We need the lid for the sealed electronics tub of an outdoor car charger. It also carries the holster where the connector parks. Points (x,y,z) are mm from centreline, cover's lower edge and wall.

- Tub: rim 2.2 wide at z100.6, along x±109, y78–455, then x±74 to y52, under 5 mm foam. Posts z104 at (±94,93/243/440), (±42,67) take 4.2 screws with sealing washers.
- Outer cover: window 146x230, centre y257, face z140. A 0.5 film finishes our face.
- Holster, centre (0,220): bezel 116.5, rear face z137, on foam pressed to 2; body 86; four 7 mm posts at (±36,±36) from its centre, ends z128, 2.9 screws from behind.
- Light guide: 80x4, y322.
- Front board: z126, 2.9 screws (±56,297/359).
- Wiring bay: opening about 164x62, centre y411; its cover seats at z114.5, 4.2 screws (±94,392/424), 5 mm foam along 166x64.

Parked connector: 100 N down at z287. IP54, IK08, -25 to +40 °C; 50,000 yearly.

Three seals and a loaded holster meet in this lid, so it is one injection moulding in PC V0, with no joints between them.

Along the edge, two lips form a groove 5.6 mm wide that holds the 5 mm foam over the tub's rim. The lid lands on the tub's posts at z 104, which leaves the foam 3.4 mm, a squeeze of 32%. The bay's own rim ends at z 111.1 for the same squeeze under its cover. The bay screws enter blind bosses outside that seal, so they open no path inward.

A hollow panel with 3 mm walls rises to z 139.5; the film brings it flush with the cover. Its face is 145 x 229 mm, 0.5 mm clear of the window all round. The moulding is gated there, where the film hides the mark.

The holster's bezel sinks into a recess of 117.5 mm. Four cups take its posts. With 100 N on the grip, the upper two carry 100 × 159/72 = 221 N, about 110 N each.

The model, in FreeCAD:

```python
"""Inner front."""

import FreeCAD as App
import Part
from FreeCAD import Vector
import math

WALL = 3
DRAFT = 0.6
SLOPE = math.tan(math.radians(DRAFT))
BIG, SMALL, PILOT_RATIO = 4.2, 2.9, 0.85  # screws for plastics and their holes
BAND_X = 73
PANEL_H, PANEL_Y, PANEL_Z, PANEL_GAP, FILM = 230, 257, 140, 0.5, 0.5
BOX_X, BOX_TOP, BOX_STEP, FOOT_X, BOX_BOTTOM = 109, 455, 78, 74, 52
TONGUE, SEAL, SQUEEZE, GROOVE, LIP, SKIRT = 2.2, 5, 1.6, 5.6, 2, 5.5
LID_Z = 104
SIDE_SCREWS = [(s * 94, y) for s in (-1, 1) for y in (93, 243, 440)]
LID_SCREWS = [*SIDE_SCREWS, (-42, 67), (42, 67)]
BAY_W = 166
BAY_H = 64
BAY_Y = 411
BAY_Z = 114.5
BAY_SCREWS = [(s * 94, y) for s in (-1, 1) for y in (392, 424)]
LIGHT_Y, LIGHT_W, LIGHT_H = 322, 80, 4
FRONT_BOARD_Z = 126
FRONT_BOARD = ((0, 328), (124, 74), 1.6, [(s * 56, y) for s in (-1, 1) for y in (-31, 31)])
HOLSTER_Y = 220
BEZEL_D = 116.5
LEDGE_Z = 135
LEDGE_HOLE = 87.5
SEAT_Z = 128
HOLSTER_SCREWS = [(51 * math.cos(math.radians(a)), 51 * math.sin(math.radians(a))) for a in range(45, 360, 90)]
Z_AXIS = Vector(0, 0, 1)


def peg(spots, d, root, tip):
    """Drafted pins or holes along z, d across at the tip."""
    radii = [d / 2 + abs(tip - root) * SLOPE, d / 2]
    if root > tip:
        radii.reverse()
    return [Part.makeCone(*radii, abs(tip - root), Vector(x, y, min(root, tip))) for x, y in spots]


def bore(spots, d, z0, z1):
    return [Part.makeCylinder(d / 2, abs(z1 - z0), Vector(x, y, min(z0, z1))) for x, y in spots]


def pilot(spots, screw, mouth, floor):
    return bore(spots, round(PILOT_RATIO * screw, 1), mouth, floor)


def drafted(w, h, r, y, root, tip, draft=DRAFT):
    """The oblong, laid at z = root and narrowing toward z = tip."""
    inset = abs(tip - root) * math.tan(math.radians(draft))
    ends = [oblong(w, h, r, y, root), oblong(w - 2 * inset, h - 2 * inset, r - inset, y, tip)]
    return Part.makeLoft(ends, True, True)


def drafted_box(grow, root, tip):
    """The box outline, laid at z = root and narrowing toward z = tip."""
    inset = abs(tip - root) * SLOPE
    wide, narrow = box_line(grow, root), box_line(grow - inset, tip)
    starts, ends = narrow[:], narrow[1:] + narrow[:1]
    # a cone rounds each of the two inner corners, between the sides that meet there
    ends[0] = Vector(narrow[1].x, wide[1].y, tip)
    starts[1] = Vector(wide[1].x, narrow[1].y, tip)
    ends[5] = Vector(wide[6].x, narrow[6].y, tip)
    starts[6] = Vector(narrow[6].x, wide[6].y, tip)
    arc_from = {1: 90, 6: 0}

    faces = [Part.Face(Part.makePolygon(wide + wide[:1]))]
    rim = []
    for i, (a, b, c, d) in enumerate(zip(wide, wide[1:] + wide[:1], ends, starts)):
        if i in arc_from:
            faces.append(Part.makeLine(a, ends[i - 1]).revolve(a, Vector(0, 0, -1), 90))
            rim.append(Part.makeCircle(inset, Vector(a.x, a.y, tip), Z_AXIS, arc_from[i], arc_from[i] + 90))
        faces.append(Part.Face(Part.makePolygon([a, b, c, d, a])))
        rim.append(Part.makeLine(d, c))
    faces.append(Part.Face(Part.Wire(rim)))
    return Part.Solid(Part.Shell(faces))


def seal_groove(z):
    """Two lips under a lid, to each side of its gasket."""
    outer = drafted_box(GROOVE / 2 + LIP, z, z - SKIRT).cut(drafted_box(GROOVE / 2, z - SKIRT, z))
    inner = drafted_box(-GROOVE / 2, z, z - SKIRT).cut(drafted_box(-GROOVE / 2 - LIP, z - SKIRT, z))
    return [outer, inner]


def oblong(w, h, r, y, z):
    a, b = w / 2, h / 2
    return Part.Wire([
        Part.makeLine(Vector(a, y - b + r, z), Vector(a, y + b - r, z)),
        Part.makeCircle(r, Vector(a - r, y + b - r, z), Z_AXIS, 0, 90),
        Part.makeLine(Vector(a - r, y + b, z), Vector(r - a, y + b, z)),
        Part.makeCircle(r, Vector(r - a, y + b - r, z), Z_AXIS, 90, 180),
        Part.makeLine(Vector(-a, y + b - r, z), Vector(-a, y - b + r, z)),
        Part.makeCircle(r, Vector(r - a, y - b + r, z), Z_AXIS, 180, 270),
        Part.makeLine(Vector(r - a, y - b, z), Vector(a - r, y - b, z)),
        Part.makeCircle(r, Vector(a - r, y - b + r, z), Z_AXIS, 270, 360),
    ])


def both_sides(points):
    return [*points, *((-x, y) for x, y in reversed(points))]


def box_line(grow, z):
    foot, side = FOOT_X + grow, BOX_X + grow
    points = both_sides([(foot, BOX_BOTTOM - grow), (foot, BOX_STEP - grow), (side, BOX_STEP - grow), (side, BOX_TOP + grow)])
    return [Vector(x, y, z) for x, y in points]


def bay_line(grow):
    return BAY_W + 2 * grow, BAY_H + 2 * grow, 8 + grow, BAY_Y


def screws_of(board):
    (x, y), _, _, screws = board
    return [(x + dx, y + dy) for dx, dy in screws]


face, top, centre = LID_Z + WALL, PANEL_Z - FILM, [(0, HOLSTER_Y)]
flare = 2 * (top - face) * math.tan(math.radians(2))
w, h = 2 * (BAND_X - PANEL_GAP) + flare, PANEL_H - 2 * PANEL_GAP + flare
cups = [(x, HOLSTER_Y + y) for x, y in HOLSTER_SCREWS]

outline = box_line(GROOVE / 2 + LIP, LID_Z)
part = Part.Face(Part.makePolygon(outline + outline[:1])).extrude(Vector(0, 0, WALL))
part = part.multiFuse(seal_groove(LID_Z)).removeSplitter()
part = part.fuse(drafted(w, h, 2.5, PANEL_Y, face, top, 2)).removeSplitter()
part = part.cut(drafted(w - 2 * WALL, h - 2 * WALL, 2, PANEL_Y, LID_Z, top - WALL, 2))

part = part.multiFuse(peg(centre, BEZEL_D + 6, top - WALL, LEDGE_Z - WALL)).removeSplitter()
part = part.multiFuse(peg(cups, 12, LEDGE_Z - WALL, SEAT_Z - 2.5)).removeSplitter()
for hole in (peg(centre, BEZEL_D + 1, top, LEDGE_Z)
             + peg(cups, 7.6, LEDGE_Z, SEAT_Z)
             + bore(centre, LEDGE_HOLE, LID_Z, top)
             + bore(cups, SMALL + 0.3, LID_Z, top)):
    part = part.cut(hole)
light = Part.Face(oblong(LIGHT_W + 0.4, LIGHT_H + 0.4, 1, LIGHT_Y, 0)).extrude(Vector(0, 0, top))
part = part.cut(light)

part = part.multiFuse(peg(screws_of(FRONT_BOARD), 7, top - WALL, FRONT_BOARD_Z)).removeSplitter()
for hole in pilot(screws_of(FRONT_BOARD), SMALL, FRONT_BOARD_Z, top - WALL):
    part = part.cut(hole)

part = part.fuse(drafted(*bay_line(TONGUE / 2), face, BAY_Z - SEAL + SQUEEZE)).removeSplitter()
part = part.cut(drafted(*bay_line(-TONGUE / 2), BAY_Z, LID_Z))
part = part.multiFuse(peg(BAY_SCREWS, 9.5, face, BAY_Z) + peg(BAY_SCREWS, 8.5, LID_Z, BAY_Z - 17.5)).removeSplitter()
for hole in pilot(BAY_SCREWS, BIG, BAY_Z, BAY_Z - 15) + bore(LID_SCREWS, BIG + 0.4, LID_Z, face):
    part = part.cut(hole)

result = part.removeSplitter()
Part.show(result)
```
